Air at up to 30 kPa, suction or pressure, passes between the body and the cover of a pipette controller's valve, and this seal must keep it in at 10 to 40 °C. The body's flat face has two 5.4 mm openings 16.5 mm apart; the cover, 27.5×14 mm with 4 mm corners, presses with a bead 0.7 mm wide, which rings each opening between 6.2 and 7.6 mm diameter and runs 1.2 to 1.9 mm either side of the line joining them. The bead stops 1.15 mm from the face, when two 4 mm spacers on the cover, 4.9 mm either side of the midpoint between the openings, land on the body; a 3.8 mm valve stem pushes 1 mm past the face in one opening, and 10,000 seals are needed a year.

A flat seal with a hard-stopped gap only needs the right thickness, so it is cut on a steel-rule die from 1.5 mm silicone sheet. Under the bead it is squeezed to 1.15 mm, or 23 %, however hard the cover is screwed down.

The outline follows the cover, 27.5 x 14 mm. Two 4.8 mm holes let the air through. They leave 0.5 mm round the 3.8 mm stem and 0.7 mm of rubber inside the bead.

The spacers must land on the body and not on rubber, so each stands in a notch 4.4 mm wide, with 0.2 mm of play. The notches are open to the long edges: a closed hole of that size would break out there, as it reaches 7.1 mm from the middle and the edge is at 7.0 mm. Between the notches a web 5.4 mm wide remains, which carries the 3.8 mm across the two runs of bead with 0.8 mm to spare on each side.

The model, in CadQuery:

```python
"""Valve gasket. The cover's spacers stand in its two notches"""

import cadquery as cq

TRIGGER_V = (80, 63.5)
VALVE_PITCH = TRIGGER_V[0] - TRIGGER_V[1]
COVER_L = 27.5
COVER_W = 14
COVER_R = 4
COVER_SCREW_Z = 4.9
GASKET_T = 1.5
GASKET_HOLE = 4.8
GASKET_NOTCH = 4.4

gasket = (
    cq.Workplane("XY")
    .rect(COVER_L, COVER_W)
    .extrude(GASKET_T)
    .edges("|Z")
    .fillet(COVER_R)
    .faces(">Z")
    .workplane()
    .pushPoints([(0, -COVER_W / 2), (0, COVER_W / 2)])
    .slot2D(COVER_W - 2 * COVER_SCREW_Z + GASKET_NOTCH, GASKET_NOTCH, 90)
    .cutThruAll()
    .faces(">Z")
    .workplane()
    .pushPoints([(-VALVE_PITCH / 2, 0), (VALVE_PITCH / 2, 0)])
    .hole(GASKET_HOLE)
)

result = gasket
```
